One link of a sewer robot's arm is a pipe that also feeds air to the cutter motor. This part joins the pipe to the pivot eye at its front end.

- Pipe: stainless 316, 26 mm outside and 22 mm inside, cut square, its length cut to suit.
- Eye: stainless 316, with a flat end face 15.5 mm across, a centring socket 12 mm in diameter and 2.5 mm deep, and an 8.5 mm air way behind it.
- Pipe and eye share one axis. The pivots are bored after joining, but the pipe must not sit askew.
- Air at up to 8 bar, with no leak and no extra throttling.
- Push and pull up to about 850 N along the link; stiffer links beside it take side loads.
- Outside in sewage, knocked by debris.
- One per robot, 40 a year.

The joint must be airtight, strong and permanent between two pieces of 316, so I weld it and turn the part from the same steel.

Each end centres itself. A spigot of 21.8 mm goes 8 mm into the pipe and keeps it straight while it is tacked. Another of 11.94 mm, 2.3 mm long, enters the eye's socket and stops just short of its floor, so that the shoulder seats.

A 3 mm collar matches the pipe's 26 mm outside, which gives an even edge for the first weld. The body then steps down to 18 mm, a little wider than the eye's flat, and leaves a corner for the second. That slim length of 17 mm keeps the two seams apart.

The bore is 8.5 mm throughout, like the air way it meets. The 18 mm section has 198 mm², so 850 N makes about 4 MPa.

CAD program (CadQuery, mm):

```python
"""Pipe stub."""

import cadquery as cq

PLAY = 0.06
PIPE_D = 26
PIPE_BORE = 22
STUB_LONG = 20
STUB_D, STUB_BORE, STUB_SOCKET = 18, 8.5, (12, 2.5)

spigot, end = STUB_SOCKET[0] - PLAY, STUB_LONG + STUB_SOCKET[1] - 0.2
plug = PIPE_BORE - 0.2

result = (
    cq.Workplane("XZ")
    .moveTo(STUB_BORE / 2, -8)
    .lineTo(plug / 2 - 0.5, -8)
    .lineTo(plug / 2, -8 + 0.5)
    .lineTo(plug / 2, 0)
    .lineTo(PIPE_D / 2, 0)
    .lineTo(PIPE_D / 2, 3 - 0.5)
    .lineTo(PIPE_D / 2 - 0.5, 3)
    .lineTo(STUB_D / 2, 3)
    .lineTo(STUB_D / 2, STUB_LONG)
    .lineTo(spigot / 2, STUB_LONG)
    .lineTo(spigot / 2, end - 0.4)
    .lineTo(spigot / 2 - 0.4, end)
    .lineTo(STUB_BORE / 2, end)
    .close()
    .revolve(360, (0, 0, 0), (0, 1, 0))
)
```
